Cover for the outer end of a prosthetic elbow's hinge; 150 are needed a year. Datum: the elbow axis, y outward from mid-width, x along the forearm, z up.
- It covers a hinge arm of magnetic stainless steel, from y 34.7 to 37.2. The arm's end is round, 23 mm across, and continues forward between z -11.5 and 3; from x 16 a keel goes down to z -15.5.
- The axle, 12 mm across, narrows to a 10 mm hexagon in the arm and ends flush with it at y 37.2. A thin flat cable comes out of its bore and runs forward over the arm near z 0.
- The forearm's outside lies at y 39.5 to 40 up to z 3, and curves in to y 38.9 at z 7.5; its shell is cut out to suit the cap.
- Inward of y 34.2 the ball of the elbow turns.
- It must come off by hand for access to the cable, and stay on in a sleeve.
- Knocks, sweat; visible.

The arm is magnetic, so two magnets can hold the cap without a screw or a clip that wears. They are 4 × 1.5 mm, glued into pockets 9 mm above and below the axis.

A skirt with a 23.5 mm bore fits round the arm's end, so the magnets only have to keep the cap from falling off. Outside it is 28 mm across, with a square tail that runs 15 mm forward over the arm and stops it from turning. Its face lies at y 39.5, level with the forearm up to z 3, with a 1.5 mm round at its circular edge so that a sleeve slides over. Above z 3 the forearm curves in, and the front edge of a flat tail would stand up to 0.6 mm proud, where a sleeve drawn up the arm can catch. So the tail's front corner slopes off from z 3, by 0.9 mm at its top: the front edge lies up to 0.3 mm under the forearm there, and the sleeve slides up a slope of 17°. The tail's top edge runs the way the sleeve is drawn, and stays square. The skirt ends at y 34.7, clear of the turning ball.

The lid is 2.3 mm thick. A recess 1 mm deep over the axle and a channel of the same depth lead the flat cable forward without pinching it. Printed PA12, smoothed and dyed, matches the visible shell and needs no mould.

CAD program (build123d, mm):

```python
"""Outer cap."""

from build123d import *

AXLE_D = 12
CAP_R = 14
CAP_TAIL = 15
CAP_SPAN = (-13, 7.5)
CAP_FACE = 39.5
SLOPE_FROM, CAP_SLOPE = 3, (3, 10, 2)  # the z where the tail's front corner begins to slope off, and the way the slope faces
CAP_MAGNETS, CAP_MAGNET = (-9, 9), (4, 1.5)
ARM_IN = 34.7
ARM_OUT = 37.2
ARM_HUB = 11.5
ARM_SPAN = (-12, 3)


def flat(x, z, y=0.0):
    """A place that is given in the side plane."""
    return Vector(x, y, z)


SUBTRACT = Mode.SUBTRACT


def block(x, y, z, mode=Mode.ADD):
    """A box between two values on each axis."""
    return add(Solid.make_box(*(abs(b - a) for a, b in (x, y, z)), Plane((min(x), min(y), min(z)))), mode=mode)


def rod(d, at, way, length, mode=Mode.ADD):
    return add(Solid.make_cylinder(d / 2, length, Plane(Vector(at), z_dir=Vector(way))), mode=mode)


Y = Vector(0, 1, 0)
s = 1

with BuildPart() as cap:
    rod(2 * CAP_R, Y * s * ARM_IN, Y * s, CAP_FACE - ARM_IN)
    fillet(edges().filter_by(GeomType.CIRCLE).sort_by(Axis.Y)[-1 if s > 0 else 0], 1.5)
    block((0, CAP_TAIL), (s * ARM_IN, s * CAP_FACE), CAP_SPAN)
    rod(14, (CAP_TAIL, s * CAP_FACE, SLOPE_FROM), CAP_SLOPE, 3, SUBTRACT)  # keeps the front edge under the forearm's curve
    inside = (s * ARM_IN, s * ARM_OUT)
    rod(2 * ARM_HUB + 0.5, Y * inside[0], Y * s, ARM_OUT - ARM_IN, SUBTRACT)
    block((0, CAP_TAIL), inside, (CAP_SPAN[0], ARM_SPAN[1] + 0.9), SUBTRACT)
    rod(AXLE_D + 0.4, Y * inside[1], Y * s, 1, SUBTRACT)
    block((0, CAP_TAIL), (inside[1], s * (ARM_OUT + 1)), (-2.5, 1.5), SUBTRACT)  # way for the flat cable
    for z in CAP_MAGNETS:
        rod(CAP_MAGNET[0] + 0.2, flat(0, z, inside[1]), Y * s, CAP_MAGNET[1], SUBTRACT)

result = cap.part
```
